In a worn back-support frame, a rod swivels in each half of a plastic chest link. Design the cover that keeps its pivot piece in.

Datum: the link's centre on its back face, x toward the pivot. The pivot's axis is at (68, 0). Its 18 mm trunnion comes out through the cover and ends 2 mm proud of the back face; the 24 mm shoulder behind it, 2.1 mm inside the back face, must be held in. The link has a recess 2 mm deep, bounded by a 48 mm radius about the datum, a 26 mm radius about the pivot, and necks of 16 mm radius between them. Pilot holes for 2.9 mm tapping screws, heads 5.5 across and 2.4 high, are at (73, ±18.5) and (54, ±12).

In a lift the rod levers on the cover with up to 400 N. Clothing brushes over it, and it meets sweat. We need 500 a year.

The cover holds a shoulder against 400 N, and cloth slides over it, so it must be stiff and nearly flush. I mill it from 6061-T6 plate and anodise it against sweat.

It is 4 mm thick: half lies in the recess, which locates it, and half stands out, level with the trunnion's end. Taken as a beam between the outer two screws, 37 mm apart, the 16.5 mm strip beyond the hole sees 400 × 37 / 4 = 3,700 Nmm, or about 85 MPa. That is well inside the alloy's strength.

The outline follows the recess with 0.25 mm of play, since the link is plastic. The hole is 18.5 mm, so the trunnion turns freely, while the 24 mm shoulder keeps 2.75 mm of overlap all round. The screw heads sit in 6.5 mm counterbores, 2 mm deep, which leaves 2 mm of metal under them and only 0.4 mm of head above the face. The part is symmetrical and fits either side.

The rim stands 2 mm out, and with the plain outline it would have square edges and run into two sharp points of about 37° at (42.5, ±22.8), on which cloth snags. So the points are rounded to 1 mm radius, which draws them back by 1.7 mm, and the rim's outer edge is chamfered by 0.5 mm.

The part in CadQuery (millimetres):

```python
"""Pivot cover."""

import math

import cadquery as cq

LINK_R = 48
LOBE_R = 28
LOBE_X = 68
NECK_R = 14
PRINT_PLAY = 0.25
TRUNNION_D = 18
COVER_T, COVER_RIM, COVER_SINK_D = 4, 2, 6.5  # the rod levers on the cover with 400 N
COVER_SCREWS = [(73, 18.5), (73, -18.5), (54, 12), (54, -12)]
COVER_POINT_R, COVER_CHAMFER = 1, 0.5  # cloth slides over the rim


def corner_angle(a, b, opposite):
    """Angle in radians between sides a and b of a triangle."""
    return math.acos((a**2 + b**2 - opposite**2) / (2 * a * b))


def polar(r, angle):
    return cq.Vector(r * math.cos(angle), r * math.sin(angle), 0)


def cover_outline(plane, play=0):
    inset = COVER_RIM + play
    inner_r = LINK_R + play
    lobe_r = LOBE_R - inset
    neck_r = NECK_R + inset

    # centres of the neck arc and of the rounded point beside it
    neck_dist = LINK_R - inset + neck_r
    point_dist = inner_r + COVER_POINT_R
    neck_angle = corner_angle(LOBE_X, neck_dist, lobe_r + neck_r)
    point_angle = neck_angle - corner_angle(neck_dist, point_dist, neck_r + COVER_POINT_R)
    lobe = cq.Vector(LOBE_X, 0, 0)
    neck = polar(neck_dist, neck_angle)
    point = polar(point_dist, point_angle)

    # where the arcs meet, on the +y side
    inner_end = polar(inner_r, point_angle)
    neck_start = neck + (point - neck) * (neck_r / (neck_r + COVER_POINT_R))
    neck_end = lobe + (neck - lobe) * (lobe_r / (lobe_r + neck_r))

    return (
        plane.moveTo(inner_end.x, -inner_end.y)
        .threePointArc((inner_r, 0), (inner_end.x, inner_end.y))
        .tangentArcPoint((neck_start.x, neck_start.y), relative=False)
        .tangentArcPoint((neck_end.x, neck_end.y), relative=False)
        .threePointArc((LOBE_X + lobe_r, 0), (neck_end.x, -neck_end.y))
        .tangentArcPoint((neck_start.x, -neck_start.y), relative=False)
        .tangentArcPoint((inner_end.x, -inner_end.y), relative=False)
        .close()
    )


cover = (
    cover_outline(cq.Workplane("XY", origin=(0, 0, -COVER_T / 2)), PRINT_PLAY)
    .extrude(COVER_T)
    .faces("<Z")
    .edges()
    .chamfer(COVER_CHAMFER)
)

holes = (
    cq.Workplane("XY", origin=(0, 0, -COVER_T))
    .pushPoints([(LOBE_X, 0)])
    .circle(TRUNNION_D / 2 + PRINT_PLAY)
    .pushPoints(COVER_SCREWS)
    .circle(1.7)
    .extrude(2 * COVER_T)
)
sinks = (
    cq.Workplane("XY")
    .pushPoints(COVER_SCREWS)
    .circle(COVER_SINK_D / 2)
    .extrude(-COVER_T)
)

result = cover.cut(holes).cut(sinks)
```
